One segment in a toy's chain body carries a pair of idler wheels, and you are designing its lower shell. Datum: the floor under the segment's pivot; x forward, mm.

- Idlers: two wheels, 10 x 2.6, spaced 8.8, in one piece with an axle 2.2 thick between them and 1.6 outside, 14 long, at x -2, z 5. The upper shell bears on its ends.
- Upper shell: meets this one at z 9; bosses for 1.7 x 6 screws at (1.3, ±9.7).
- Pivot: the tongue of the segment ahead, an eye 9 across with its underside at z 10.8. Its front part bears down, with up to 8 N when the toy is held out by its head.
- Legs: a soft strap, 2.4 wide, crosses at x -4.6; its underside is at z 10.6 and it needs clamping upward.
- Next segment: swings 15 degrees about x -16.5. Its nose lies inside this shell, and reaches forward to x -9, at its sides to x -6.5, when the two are in line.
- Segment ahead: this shell's nose swings likewise inside it, 15 degrees about the pivot. Its rear edge is at x 4.5, its floor there at z 4.2 inside.

Stay 2 above the floor. 100,000 a year.

The axle lies so low that an even floor would leave only 0.3 mm of wall under it. So the belly bulges between the wheels, down to z 2.8, and the wall there is about 1 mm.

The axle drops into an open saddle from above. Its front cheek is the boss that shuts the pivot at z 10.65. Its rear cheek rises to z 10.75 behind the eye and squeezes the legs' strap by 0.15 mm. One block thus does three jobs, and the saddle's mouth is flared for quick loading. A rest at x 3 reaches the tongue at z 10.8 and takes its load.

The wheels pass through slots of 11.3 x 3.2 mm, with 0.65 mm to spare at each end. The screws sit in 3.4 mm recesses outside the wheels. All this draws in one direction, so a plain injection mould does it, in ABS with 1.2 mm walls.

The wall is not even throughout. Beside the slots, the beds for the axle's ends leave about 0.55 mm of floor, in patches less than 2 mm across that carry no load. The front cheek is 3.3 mm thick below its core hole, and may leave a sink mark on the underside; run that hole down from z 6.4 to z 5.1 before the mould is cut. The rear cheek is 2.6 mm thick at its foot, where it joins the saddle, and may leave another; sink a groove of 0.8 x 3.4 mm, long side across the shell, into it from below at x -4.5, up to z 5. That leaves about 0.9 mm of wall all round the groove.

The model, in build123d:

```python
"""Sixth belly."""

import functools
import math
from collections import namedtuple
from build123d import *

WALL = 1.2
DRAFT = 1
SEAM = 9  # top shells meet belly shells at this height
LEDGE, BEAD = 1.4, 0.65  # the flank turns in by the one, and the plate's edge stands on it by the other
CLEAR_D = 1.9
RECESS_D = 3.4
RECESS_BOSS_D = 5.3
SCREW_GRIP = 2.2  # from the screw's seat to the boss that it bites in
SWING, TAIL_SWING = 15, 20
PIVOT_GAP = 4.5  # from a shell's rear edge to the next post
EDGE_R = 115  # rear edges are arcs in plan
POST_D = 3.7
POST_L = 1.5
TONGUE_D = 9
SHOULDER_D = 5
TONGUE_Z, TAIL_TONGUE_Z = (10.8, 13.4), (9.1, 12.1)  # underside and top: the tongues pass over the idlers, and bear the toy held out by its tail
TONGUE_PLAY = 0.3
EYE_CHAMFER = 0.3
BOSS_FLOOR = 1.1  # between a pivot screw's head and the tongue's play
REST_X = 3
REST_L = 1.9
ROOT_W = 8
NOSE_RELIEF = (0.6, 5)  # depth and half width
STOP_Z = 12.1
STRAP_X = -4.6
STRAP_T = 1.5
STRAP_SQUEEZE = 0.15
STRAP_Z = STOP_Z - STRAP_T / 2  # the strap lies against the keels, clear of the idlers
PEG_Y = 4.5
PEG_D = 1.4
PEG_POST_D = 3.5
SOCKET_FLOOR = 5.4
IDLER_D = 10
IDLER_TRACK = 8.8
IDLER_X = -2
AXLE_D, STUB_D, AXLE_L, AXLE_PLAY = 2.2, 1.6, 14, 0.25  # between the wheels and outside them
LEAD_IN = 0.4
BULGE_D = 4.4
IDLER_SLOT = (11.3, 3.2)
Link = namedtuple("Link", "pitch lobes nose belly_nose ears legs screws swing tongue root tongue_z", defaults=(None, SWING, TONGUE_D, ROOT_W, TONGUE_Z))  # the last four are of the pivot at its nose
LINKS = {
    "front": Link(15.5, [[(10, 9.4, 5.8, 3.2, 3.3), (4.5, 12.3, 7.6, 4.1, 4), (0, 14.1, 9.2, 4.3, 5.2), (-4, 15.1, 9.9, 4.2, 5.7), (-8, 15.3, 10.2, 4.7, 5.9), (-12, 14.8, 10.7, 6.1, 6.05)]], 7, 7, 1.8, 15),
    "sixth": Link(16.5, [[(10, 9.4, 5.8, 3.2, 3.3), (4.5, 12.4, 7.7, 4.2, 4), (0, 14.9, 9.8, 6, 5.4), (-4, 16.4, 11, 7.4, 5.7), (-8.5, 16.8, 11.6, 8.3, 5.9), (-13, 16.6, 12, 8.8, 6.05)]], 7, 7, 1.5, 17.5, (1.3, 9.7)),
    "middle": Link(16.5, [[(10.5, 11.4, 7.2, 4.4, 3.3), (4.5, 14.8, 9.2, 6.1, 3.95), (0, 16.6, 10.9, 7.9, 5.2), (-4.5, 17.5, 11.6, 8.6, 5.7), (-8.5, 17.4, 11.7, 8.8, 5.9), (-13, 16.8, 12, 9, 6.05)]], 7.5, 7.5, 2.5, 17.5),
    "tenth": Link(16.5, [[(10.5, 11.4, 7.2, 4.4, 3.3), (4.5, 14.6, 9.2, 6.1, 3.85), (0, 16.3, 10.9, 7.8, 5.4), (-4.5, 17.1, 11.6, 8.4, 5.7), (-8.5, 17.1, 11.7, 8.6, 5.9), (-13, 16.6, 12, 9, 6.05)]], 7.5, 7.5, 2.5, 17.5, (0, 9.7)),
    "fourteenth": Link(15.5, [[(10.5, 11.4, 7.2, 4.4, 3.3), (4.5, 14.5, 9.1, 6, 3.85), (0, 16, 10.4, 7.3, 5.4), (-4, 16.5, 10.8, 7.6, 5.7), (-8, 16.3, 10.8, 7.7, 5.9), (-12, 15.5, 10.9, 7.8, 6.05)]], 7.5, 7.5, 2.5, 17.5, (1.3, 9.7)),
    "rear": Link(15.5, [[(10, 9.4, 5.9, 3.3, 3.3), (4.5, 12.3, 7.5, 4.7, 4), (0, 14.1, 9, 6.1, 5.2), (-4, 15.1, 9.7, 6.8, 5.7), (-8, 15.3, 9.9, 7, 5.9), (-12, 14.8, 10.3, 7.4, 6.05)]], 7, 6.6, 1.8, 15),
    "last": Link(14.5, [[(10, 9.8, 5.9, 3.3, 3.3), (4.5, 12.1, 7.5, 4.7, 4), (0.5, 13, 8.6, 5.7, 5.3), (-3.5, 13.3, 9, 6, 5.7), (-7.5, 13, 9.1, 6.1, 5.9), (-11, 12.3, 9.3, 6.3, 6.05)]], 7, 7, 1.9, 13, (1.5, 9.2)),
    "neck": Link(27.5, [[(9, 10, 9.4, 4.4, 3.4), (4.5, 12.6, 11.2, 5.6, 4.1), (0, 14.2, 12.6, 5.6, 5.3), (-4, 14.8, 13.1, 5.4, 5.7), (-8, 14.8, 13.2, 5.6, 5.8), (-11.8, 14.4, 13.2, 6.6, 5.8)],
                        [(-10.6, 13.7, 12.5, 6.2, 5.3), (-14, 14.1, 12.4, 5.2, 5.5), (-17.5, 14.5, 12, 4.8, 5.8), (-21, 14.6, 11.6, 5.2, 5.9), (-24, 14.4, 11.4, 6.2, 6.05)]], 6.5, 6.5, 0, 13.2, (-8, 7.5), tongue=8),
}
NECK_ROOM = [(9, 9.9, 9.4, 4.4, 3.4), (4.5, 12.45, 11.2, 5.6, 4.1), (0, 14.05, 12.5, 5.5, 5.2), (-4, 14.6, 12.9, 5.3, 5.6), (-8, 14.4, 12.8, 5.3, 5.55),
             (-11.5, 13.9, 12.5, 5.3, 5.35), (-14.5, 14.05, 12.25, 4.9, 5.45), (-17.5, 14.4, 11.9, 4.7, 5.7), (-21, 14.55, 11.55, 5.1, 5.85), (-24, 14.4, 11.4, 6.1, 6.05)]
SOCKET_X = -6.8
SOCKET_OPENING = 4
SOCKET_W = 5
SWITCH_X = -14.4
SWITCH_OPENING = (3, 5.4)
SWITCH_BODY = (3.7, 8.6, 3.5)
NECK_SEAT = 5.2  # socket and switch stand at this height
TAIL = [(8, 6.6, 5.4, 3.5), (4.5, 8.3, 6.5, 4.1), (1, 9.4, 7.3, 5), (-2.5, 9.7, 7.4, 5.2), (-5.5, 9, 7, 4.9), (-7.6, 7.5, 6.4, 4.2), (-8.9, 5.4, 5.6, 3.3), (-9.5, 3, 4.5, 2.2)]
TAIL_LINK, FEELER_D = Link(20, None, 6, 5, 0, None, swing=TAIL_SWING, tongue=8, root=6.6, tongue_z=TAIL_TONGUE_Z), 3.7
FEELER_Z = SEAM + FEELER_D / 2
TAIL_PEG = (-6, 0)
SLEEVE_D = 2.5
SLEEVE_L = 2
SLEEVE_GRIP = 0.5
NECK_SLEEVE = (-11.7, -4, 9.8)
LEAN = math.tan(math.radians(DRAFT))
LINK_SEAM = Plane.XY.offset(SEAM)


def both_sides(x, y):
    return [(x, y), (x, -y)]


def stud(at, d, z0, z1, lean=LEAN / 2):
    """A round boss or core pin, d across at z0 and growing with its draft toward z1."""
    h, plane = abs(z1 - z0), Plane((*at, z0), x_dir=(1, 0, 0), z_dir=(0, 0, z1 - z0))
    return Solid.make_cone(d / 2, d / 2 + lean * h, h, plane) if lean else Solid.make_cylinder(d / 2, h, plane)


def rib(at, length, width, z0, z1, lean=LEAN / 2):
    """A rib or pocket, length x width at z0 and growing with its draft toward z1."""
    h, way = abs(z1 - z0), math.copysign(1, z1 - z0)
    corner = Plane((at[0] - length / 2, at[1] + way * width / 2, z0), x_dir=(1, 0, 0), z_dir=(0, -way, 0))
    return Solid.make_wedge(length, h, width, -lean * h, -lean * h, length + lean * h, width + lean * h, corner)


def arched_bar(a, b, d, foot):
    """A round of diameter d along the level line from a to b, with drafted sides that run up or down to the height foot."""
    a, b, r = Vector(a), Vector(b), d / 2
    way, drop = (b - a).normalized(), a.Z - foot
    spread, crown = r + 0.02 * abs(drop), math.copysign(r, drop)
    sides = Wire.make_polygon([(-r, 0), (-spread, -drop), (spread, -drop), (r, 0)], close=False)
    section = Face(Wire([Edge.make_three_point_arc((r, 0), (0, crown), (-r, 0)), *sides.edges()]))
    return Solid.extrude(Plane(a, x_dir=Vector(0, 0, 1).cross(way), z_dir=way) * section, b - a)


def turned(profile):
    with BuildPart() as part:
        with BuildSketch(Plane.XZ):
            Polygon(*profile, align=None)
        revolve(axis=Axis.Z)
    return part.part


def mirrored(points):
    return [(x, -y, *rest) for x, y, *rest in reversed(points)]


def top_section(row, inset, below=0.0):
    """Across a top shell: flank, side ridge and arched plate. With an inset, the plain face under them."""
    x, w, h, ridge, _ = row
    foot = 0.5 + inset + below
    at = lambda points: [(x, y, SEAM + z) for y, z in points]
    flank = [(w - inset + 0.03 * foot, -foot), (w - inset - 0.02 * ridge, 0.6 * ridge - 0.5 * inset), (w - inset - 0.25, ridge - 0.2 - inset), (w - LEDGE - 0.7 * inset, ridge - 0.75 * inset)]
    (a, z), curves = flank[-1], [at(flank)]
    if not inset:
        bead = (a - 0.04, z + BEAD)
        a = bead[0] - 0.5
        z = (bead[1] + h * 0.5 / (0.3375 * a)) / (1 + 0.5 / (0.3375 * a))
        curves.append(at([flank[-1], bead, (a, z)]))
    rise = (h - inset - z) * 4 / 3
    curves += [at([(a, z), (0.55 * a, z + rise), (-0.55 * a, z + rise), (-a, z)]), *map(mirrored, curves[::-1])]
    return Wire([*(Edge.make_bezier(*c) for c in curves), Edge.make_line(curves[-1][-1], curves[0][0])])


def belly_section(row, inset, above=0.0):
    """Across a belly shell: two round bilges and a slightly cambered floor."""
    x, w, _, _, depth = row
    head, low, flat = 0.5 + inset + above, SEAM - depth + inset + 0.3, w - 5.2
    bilge = [(x, w - inset + 0.03 * head, SEAM + head), (x, w - inset - 0.1, SEAM - 0.55 * (depth - inset)), (x, w - inset - 1.1, low + 0.6 * (4.1 - inset) / flat), (x, flat, low)]
    curves = [bilge, [bilge[-1], (x, 0, low - 0.6), (x, -flat, low)], mirrored(bilge)]
    return Wire([*(Edge.make_bezier(*c) for c in curves), Edge.make_line(curves[-1][-1], bilge[0])])


def arch(x, y, w, seam, crown, fullness, past):
    """Half a superellipse about y, from the seam to the crown above or below it; its feet run past the seam."""
    h, way = crown - seam, math.copysign(1, crown - seam)
    half = [(w + 0.04 * past, -way * past)]
    for turn in (14, 32, 50, 70):
        c, s = math.cos(math.radians(turn)), math.sin(math.radians(turn))
        r = (c ** fullness + s ** fullness) ** (-1 / fullness)
        half.append(((w - 0.04 * abs(h) * r * s) * r * c, h * r * s))
    points = [Vector(x, y + u, seam + v) for u, v in [*half, (0, h), *((-u, v) for u, v in half[::-1])]]
    first, last = points[1] - points[0], points[-1] - points[-2]
    ways = [Vector(0, -0.04, way) * first.length, Vector(0, -0.04, -way) * last.length]
    return Wire([Edge.make_spline(points, ways, parameters=list(range(len(points))), scale=False), Edge.make_line(points[-1], points[0])])


@functools.cache
def link_skin(kind, side, inset=0.0):
    """A link's outside above (1) or below (-1) the seam; with an inset, what lies that far inside it."""
    if kind == "tail":
        rows = [(x + inset * (x < -5) * (-5 - x) / 4.5, w - inset * (1 if x > -5 else 0.8), (h if side > 0 else d) - inset) for x, w, h, d in TAIL]
        return Solid.make_loft([arch(x, 0, w, SEAM, SEAM + side * h, 3.2, 0.5 + inset) for x, w, h in rows])
    section = top_section if side > 0 else belly_section
    lobes = [NECK_ROOM] if kind == "neck" and inset else LINKS[kind].lobes
    first, *rest = [Solid.make_loft([section(row, inset, 0.2 * k) for row in rows]) for k, rows in enumerate(lobes)]
    return first.fuse(*rest) if rest else first


def drafted(outline, z, height):
    """A plan outline drawn up or down from z, narrowing with the draft."""
    prism = Solid.extrude_taper(Face(outline), Vector(0, 0, abs(height)), DRAFT)
    return (prism if height > 0 else prism.mirror(Plane.XY)).moved(Pos(0, 0, z))


def rear_arc(pitch, reach):
    x = PIVOT_GAP - pitch
    corner = x + EDGE_R - math.sqrt(EDGE_R ** 2 - reach ** 2)
    return (corner, -reach), (x, 0), (corner, reach)


@functools.cache
def link_plan(kind, side):
    """What trims a shell's ends. The top's nose stands back in the middle, so that its corners meet the stop."""
    reach, link = 20, LINKS.get(kind, TAIL_LINK)
    if side > 0:
        nose = [(link.nose, reach), (link.nose, NOSE_RELIEF[1]), (link.nose - NOSE_RELIEF[0], 0)]
        nose += mirrored(nose[:-1])
    else:
        nose = [(link.belly_nose + link.ears, reach), (link.belly_nose + link.ears, 8 + 0.8 * link.ears), (link.belly_nose, 8)] if link.ears else [(link.belly_nose, reach)]
        nose += mirrored(nose)
    rear = rear_arc(link.pitch, reach)
    corners = [rear[0], *nose[::-1], rear[2]]
    outline = Wire([Edge.make_three_point_arc(*rear[::-1]), *(Edge.make_line(a, b) for a, b in zip(corners, corners[1:]))])
    return drafted(outline, SEAM, 15 * side)


ROOF = 34  # above every shell; here only the slot for the neck's cable sleeve runs up to it
Pivot = namedtuple("Pivot", "boss underside top shoulder post_end")


def pivot(kind):
    """The heights in a link's pivot: the tongue lies between the belly's boss and the post's shoulder."""
    underside, top = LINKS.get(kind, TAIL_LINK).tongue_z
    return Pivot(underside - TONGUE_PLAY / 2, underside, top, top + TONGUE_PLAY / 2, top + TONGUE_PLAY / 2 - POST_L)


def bears_ahead(kind):
    """A wheeled link carries the span ahead of it, and the tail hangs out behind: both need one rest, under the front of the tongue."""
    return wheeled(kind) or kind == "tail"


def pivot_boss(kind):
    """What shuts a pivot from below, with the rest under the tongue. Round a screw it reaches up into the eye, with a lead-in."""
    z, joint = pivot(kind), link_screws(kind)[1]
    r, foot = POST_D / 2, z.boss - BOSS_FLOOR / 2
    spigot = turned([(0, foot), (r, foot), (r, z.post_end - EYE_CHAMFER), (r - EYE_CHAMFER / 2, z.post_end), (0, z.post_end)])
    boss = [stud((0, 0), SHOULDER_D, z.boss, 0)] if joint == SEAM else [stud((0, 0), RECESS_BOSS_D, z.boss, 0), spigot.solid()]
    return [*boss, rib((REST_X if bears_ahead(kind) else -REST_X, 0), REST_L, WALL, z.underside, 0)]


def recess(at, seat):
    """The well in which a screw sits."""
    return stud(at, RECESS_D, seat, 0)


def peg_socket(at, z):
    """The post that a peg ends in, and its hole: it clocks the belly and squeezes the strap."""
    return stud(at, PEG_POST_D, z - STRAP_T / 2 + STRAP_SQUEEZE, 0), stud(at, PEG_D + 0.05, SOCKET_FLOOR, z)


def past_seam(parts, seam, side):
    """What stands out past the rim of the shell on that side."""
    ends = [part.split(seam, Keep.BOTTOM if side > 0 else Keep.TOP) for part in parts]
    return [solid for end in ends if end for solid in ShapeList(end if isinstance(end, list) else [end]).solids()]


def link_screws(kind):
    """Where a link's screws stand, the height at which its shells meet there, and that of the screws' seats."""
    sides = kind != "tail" and LINKS[kind].screws
    return (both_sides(*sides), SEAM, SEAM - SCREW_GRIP) if sides else ([(0, 0)], pivot(kind).post_end, pivot(kind).boss - BOSS_FLOOR)


def wheeled(kind):
    return kind not in ("neck", "tail") and bool(LINKS[kind].screws)


def link_pegs(kind):
    return {"neck": [], "tail": [TAIL_PEG]}.get(kind, both_sides(STRAP_X, PEG_Y))


def strap_z(kind):
    return FEELER_Z if kind == "tail" else STRAP_Z


def slots(places, length, width, radius, height):
    with BuildPart() as slot:
        with BuildSketch():
            with Locations(*places):
                RectangleRounded(length, width, radius)
        extrude(amount=height, taper=DRAFT / 2)
    return slot.solids()


def belly_openings(kind):
    """What is sunk into a belly from below."""
    screws, _, seat = link_screws(kind)
    openings = [recess(at, seat) for at in screws]
    if wheeled(kind):
        openings += slots(both_sides(IDLER_X, IDLER_TRACK / 2), *IDLER_SLOT, 1.1, SEAM - 2)
    if kind == "neck":
        openings += [stud((SOCKET_X, 0), SOCKET_OPENING, NECK_SEAT, 0), rib((SWITCH_X, 0), *SWITCH_OPENING, NECK_SEAT, 0, 0.1)]
    return openings


def axle_beds():
    """The slots that the idlers' axle and its two stubs are laid in."""
    ends = lambda length: [(*at, IDLER_D / 2) for at in both_sides(IDLER_X, length / 2)]
    return [arched_bar(*ends(length), d + AXLE_PLAY, STOP_Z) for d, length in ((AXLE_D, IDLER_TRACK), (STUB_D, AXLE_L + 0.6))]


def sleeve_slot(at, mouth):
    """Narrower than the sleeve, so that it shuts on the leads."""
    x, y, z = at
    return arched_bar((x - 2, y, z), (x + SLEEVE_L + 1, y, z), SLEEVE_D - SLEEVE_GRIP, mouth)


kind = "sixth"

(screws, joint, _), z = link_screws(kind), pivot(kind)
inside = [*pivot_boss(kind), *(stud(at, RECESS_BOSS_D, joint, 0) for at in screws if joint == SEAM)]
holes = [stud(at, CLEAR_D, joint + 0.1, 0, 0) for at in screws]
axle_z = IDLER_D / 2
if wheeled(kind):  # the axle's saddle; its front cheek is the pivot's boss, its rear one rises behind the eye and squeezes the legs' strap against the keels
    width = IDLER_TRACK - IDLER_SLOT[1] - 0.2
    cheek = rib((STRAP_X - 0.25, 0), 1.8, width - 0.3, STRAP_Z - STRAP_T / 2 + STRAP_SQUEEZE, 0) - stud((0, 0), TONGUE_D + 0.4, z.boss - 0.1, z.top)
    inside += [rib((IDLER_X, 0), AXLE_D + 2 * WALL, width, axle_z + 1.2, 0), cheek]
    flare = rib((IDLER_X, 0), AXLE_D + AXLE_PLAY, width + 1, z.boss - 2 * LEAD_IN, z.underside, 0.6)
    holes += [*axle_beds(), flare, stud((1, 0), 1.2, SOCKET_FLOOR + 1, z.top)]
elif kind == "neck":  # pockets for the socket and the switch, tied to the bosses
    pockets, rim = [((SOCKET_X, 0), SOCKET_W, SOCKET_W), ((SWITCH_X, 0), *SWITCH_BODY[:2])], NECK_SEAT + 2
    inside += [rib(at, a + 2 * WALL, b + 2 * WALL, rim, 0) for at, a, b in pockets]
    inside += [rib(((SOCKET_X + SWITCH_X) / 2, 0), 4, 6.5, rim, 0), rib((SOCKET_X - 1, 0), 3, 11, rim, 0), rib((-2.7, 0), 2, 3, rim, 0)]
    x, y, height = NECK_SLEEVE  # a fork between them grips the leads' sleeve
    inside.append(rib((x + SLEEVE_L / 2, y), WALL, SLEEVE_D + 2, height + SLEEVE_D / 2, 0) - sleeve_slot(NECK_SLEEVE, ROOF))
    holes += [stud((0, 0), 2.4, SOCKET_FLOOR, z.top), *(rib(at, a + 0.1, b + 0.1, NECK_SEAT, SEAM) for at, a, b in pockets)]
else:
    for post, hole in (peg_socket(at, strap_z(kind)) for at in link_pegs(kind)):
        inside.append(post)
        holes.append(hole)
with BuildPart() as shell:
    add(link_skin(kind, -1))
    if wheeled(kind):
        with Locations((IDLER_X, 0, axle_z)):
            Cylinder(BULGE_D / 2, IDLER_TRACK, rotation=(90, 0, 0))
    add(link_plan(kind, -1), mode=Mode.INTERSECT)
    add(link_skin(kind, -1, WALL).cut(*inside), mode=Mode.SUBTRACT)
    add(past_seam(inside, LINK_SEAM, -1))
    add([*belly_openings(kind), *holes], mode=Mode.SUBTRACT)

result = shell.part
```
